- Closes the space behind three 415 V bars that are always live, where their mounting panel stops short of the cabinet's roof. Origin: the middle bar, level with the breaker's top, on the panel's front face; y up, z forward.
- Panel: ends at y = 60. Roof: y = 172.
- Breaker: fitted earlier. Its three terminal pads are 40 mm wide at 70 mm pitch, reach up to y = 50 and stand from z = 40 to 50. This part comes in from the front, past them.
- Bars: fitted afterwards, their backs at z = 50.
- A clear cover encloses the bars from the front. Its foot is 256 mm wide, from y = 2 to 162, and needs a flat seat at z = 3. Its M5 screws enter the panel at x = ±120, y = 30.
- A 12 mm finger must not get in from behind.
- One a cabinet, 60 a year.

From behind, a hand could reach over the panel's top edge to the live bars. A flat insulating sheet, held between the panel and the front cover, stops that without fixings of its own.

It is 3 mm polycarbonate, 256 x 160 mm, so the cover's whole foot rests on it. Its upper edge ends 10 mm below the roof, too little for a 12 mm finger.

The breaker's pads are in the way as it goes in. They span 2 × 70 + 40 = 180 mm, so I cut a notch 190 mm wide and 52 mm high into the lower edge, which passes them with 5 mm at each side and 4 mm above. The notch opens nothing: it ends at y = 54, and the panel behind it reaches y = 60.

The two screw holes are 6.6 mm for M5, so the sheet can shift a little while the cover's screws find their threads. Profile, notch and holes are routed from flat sheet, with no bending.

The model, in FreeCAD:

```python
"""Shroud back. Origin: the sheet's middle, on its back face, which is y = 82 in the brief; y up, z forward.
SHROUD_Z and the screws' second figures are heights above the floor, where the brief's y = 0 is at 1700."""

import FreeCAD as App
import Part
from FreeCAD import Vector

SHROUD, SHROUD_T, SHROUD_LIP, SHROUD_Z, SHROUD_SCREWS = (214, 160, 104), 3, 21, 1782, [(-120, 1730), (120, 1730)]
SHROUD_NOTCH = (190, 52)
THROUGH = 4000


def slab(size, span, at=(0, 0), r=3):
    """Extrudes a rectangle, with corners of radius r, at a spot."""
    low, high = span
    corner = Vector(at[0] - size[0] / 2, at[1] - size[1] / 2, low)
    box = Part.makeBox(size[0], size[1], high - low, corner)
    uprights = [e for e in box.Edges if abs(e.Vertexes[0].Z - e.Vertexes[-1].Z) > 1e-3]
    return box.makeFillet(r, uprights)


piece = slab((SHROUD[0] + 2 * SHROUD_LIP, SHROUD[1]), (0, SHROUD_T), r=3)
screws = [
    Part.makeCylinder(6.6 / 2, THROUGH, Vector(x, y - SHROUD_Z, -THROUGH / 2))
    for x, y in SHROUD_SCREWS
]
notch = slab(
    (SHROUD_NOTCH[0], 2 * SHROUD_NOTCH[1]), (-THROUGH / 2, THROUGH / 2), (0, -SHROUD[1] / 2), 4
)  # passes the breaker's pads

result = piece.cut(screws + [notch]).removeSplitter()
Part.show(result)
```
